Innermost coil of a small 100 kHz flyback transformer: half of its primary, six turns, carrying about 2.5 A rms at the converter's current limit.

Datum: centre of the coil former on the circuit board's face, z up, mm.

- The former's tube is 8.4 square outside with 1.7 corner radii. Its flanges leave z = 4.5 to 15.3 for copper.
- The lower flange has open slots 1.6 wide at y = -4 and 4 on the +x side.
- The ends go to 0.8 mm round pins at (7.5, -2) and (7.5, 2), whose tops are at z = 2.2. Solder must stay clear of the board.
- Tape and two more coils follow outside, so the build may be 1.3 at most.
- Surrounding air reaches 50 °C. The yearly need is 2,000.

At 100 kHz current keeps to about 0.2 mm of a copper wire's skin, so one thick wire would be poorly used. I wind four thinner enamelled strands in hand.

Six turns make two layers of three whole turns, twelve strands side by side in each. The two layers build up 1.1 mm, inside the 1.3 mm allowed, and the turns are spread over the full 10.8 mm between the flanges. Its corners follow the tube's radius.

Both ends leave through the slots at y = -4 and 4, drop below the flange and turn out to their pins. Each is wrapped round its pin over 1.6 mm of height, from z = 0.6 to 2.2, and dip-soldered. The wrap therefore stays 0.6 mm above the board. The coil is wound directly on the former.

The part in CadQuery (millimetres):

```python
"""Transformer winding."""

from math import hypot, sqrt
import cadquery as cq

E_H = 9.5
E_T = 6.4
E_BACK = 3.1
E_Z = 0.4
FORMER_WALL = 0.9
FORMER_PLAY = 0.1
TUBE_W, TUBE_R = E_T + 2 * (FORMER_PLAY + FORMER_WALL), 1.7
COIL_Z = E_Z + E_BACK + FORMER_PLAY + FORMER_WALL
COIL_H = 2 * (E_Z + E_H - COIL_Z)
PRIMARY_T = 1.1
FORMER_ROW = 7.5
FORMER_PITCH = 4
END_D, WRAP_D, WRAP_H, WRAP_Z = 1, 2, 1.6, 2.2
PIN_D = 0.8
BEND_R = 0.7


def rounded_block(width, radius):
    return (
        cq.Workplane("XY", origin=(0, 0, COIL_Z))
        .rect(width, width)
        .extrude(COIL_H)
        .edges("|Z")
        .fillet(radius)
    )


def wire_end(d, start, pin, pin_d):
    """A winding's end: down from start, across, and round a pin; pin is the top of the wrap."""
    level = pin[2] - WRAP_H / 2
    dx, dy = pin[0] - start[0], pin[1] - start[1]
    drop = start[2] - level
    # Upright plane through the wire, with local x toward the pin and local y up
    upright = cq.Plane(origin=start, xDir=(dx, dy, 0), normal=(dy, -dx, 0))
    path = (
        cq.Workplane(upright)
        .moveTo(0, 0)
        .lineTo(0, BEND_R - drop)
        .tangentArcPoint((BEND_R, -drop), relative=False)
        .lineTo(hypot(dx, dy), -drop)
        .wire()
    )
    wire = cq.Workplane("XY", origin=start).circle(d / 2).sweep(path)
    wrap = cq.Workplane("XY", origin=pin).circle(WRAP_D / 2).extrude(-WRAP_H)
    hole = cq.Workplane("XY", origin=pin).circle(pin_d / 2).extrude(-WRAP_H)
    return wire.union(wrap).cut(hole)


pin_x = FORMER_ROW
pin_y = FORMER_PITCH / 2

corner, middle = TUBE_W / 2 - TUBE_R, TUBE_R + PRIMARY_T / 2
x = corner + sqrt(middle**2 - (FORMER_PITCH - corner)**2)

coil = rounded_block(TUBE_W + 2 * PRIMARY_T, TUBE_R + PRIMARY_T).cut(rounded_block(TUBE_W, TUBE_R))
for side in (-1, 1):
    coil = coil.union(wire_end(END_D, (x, side * FORMER_PITCH, COIL_Z), (pin_x, side * pin_y, WRAP_Z), PIN_D))

result = coil
```
